- Keeps the two deck plates of a walking robot's body apart and stops them from shearing over each other.
- The decks are flat, 8 mm thick, with 116 mm between them.
- Datum: a plane square to the decks, on the side nearer the body's middle. Each deck has four 5.5 mm holes, 38 mm to either side of the centre line, at 6 and 24 mm outward from the datum.
- Battery and signal leads pass outward through the support. They need a clear opening 60 mm wide and 70 mm high in the middle.
- Bending at each deck, about the line across the support: 22 N m while walking, an estimate.
- Four are needed a year. Indoor use.

Leads must pass through the middle, so this is a frame with two uprights. The bending then goes through the uprights into the decks. Each upright is 10 x 10 mm: half of 22 N m over 167 mm³ is 66 MPa, comfortable for 6061-T6.

One row of screws would let a 10 mm deep seat rock. The feet therefore reach out to 30 mm and use both rows of deck holes, 18 mm apart, with 6 mm from each row to the edge. They are 21 mm high at the screws, which holds M5 threads 14 mm deep with their pilots and still leaves 4 mm of metal.

The window is 72 x 76 mm with 10 mm corner radii, which suit a stout cutter and widen each upright where it meets the foot. They don't round the corner that the 22 N m works on: on the outward face of each upright, where the foot steps out, walking bends it to and fro. That corner has a 3 mm radius of its own. With the 0.5 mm or so that a square cutter leaves, the 66 MPa would rise about 2.5 times there, to 165 MPa, and 6061-T6 bears only some 97 MPa to and fro. With 3 mm it rises about 1.4 times, to 92 MPa, and that still counts the full 22 N m, which falls off between the deck and the corner. The step is cut 74 mm high, 1 mm short of the window at each end, so that the two cuts needn't meet flush. The radius lies outside the window and takes nothing from the leads' opening. I mill the frame from one block, 92 mm wide, so both seats belong to one solid piece.

CAD program (build123d, mm):

```python
"""Mid support, drawn lying on its datum plane: z points outward from the body's middle, and the decks bear at y = 58 and y = -58."""

from functools import cache
from build123d import *

PITCH = {3: 0.5, 4: 0.7, 5: 0.8, 6: 1}
RUN_OUT = 3  # pilot beyond a blind thread
DECK_GAP = 116
SUPPORT_W = 92
SUPPORT_T = 10
SUPPORT_SCREW = 38
SUPPORT_WINDOW, SUPPORT_WINDOW_R = (72, 76), 10
SUPPORT_STEP, SUPPORT_STEP_R = 74, 3  # between the feet's steps, a little less than the window; the radius eases the corner that walking bends
SUPPORT_FOOT, SUPPORT_ROWS = 30, (6, 24)  # its feet reach outward, and two rows of screws hold the uprights' bending
DECK_TAP = 14
DOWN = (Align.CENTER, Align.CENTER, Align.MAX)


def facing(at, way):
    """A place whose z points out of the face at that point."""
    return Location(Plane(origin=at, z_dir=way))


def tapped(size, depth, pilot=RUN_OUT):
    """The room of a tapped hole under z = 0: the thread at its major diameter, and the pilot beyond it."""
    with BuildPart() as hole:
        Cylinder(size / 2, depth, align=DOWN)
        Cylinder((size - PITCH[size]) / 2, depth + pilot, align=DOWN)
    return hole.part


def ears(span):
    return [(span / 2, 0), (-span / 2, 0)]


SUPPORT_HOLES = [(x, z) for x, _ in ears(2 * SUPPORT_SCREW) for z in SUPPORT_ROWS]
SUPPORT_TAPS = [facing((x, side * DECK_GAP / 2, z), (0, side, 0)) for side in (1, -1) for x, z in SUPPORT_HOLES]


@cache
def make_mid_support():
    with BuildPart() as support:
        with BuildSketch():
            Rectangle(SUPPORT_W, DECK_GAP)
            RectangleRounded(*SUPPORT_WINDOW, SUPPORT_WINDOW_R, mode=Mode.SUBTRACT)
        extrude(amount=SUPPORT_FOOT)
        with BuildSketch(Plane.YZ):
            with Locations((0, SUPPORT_T + SUPPORT_FOOT / 2)):
                RectangleRounded(SUPPORT_STEP, SUPPORT_FOOT, SUPPORT_STEP_R)
        extrude(amount=SUPPORT_W, both=True, mode=Mode.SUBTRACT)
        with Locations(*SUPPORT_TAPS):
            add(tapped(5, DECK_TAP), mode=Mode.SUBTRACT)
    return support.part


result = make_mid_support()
```
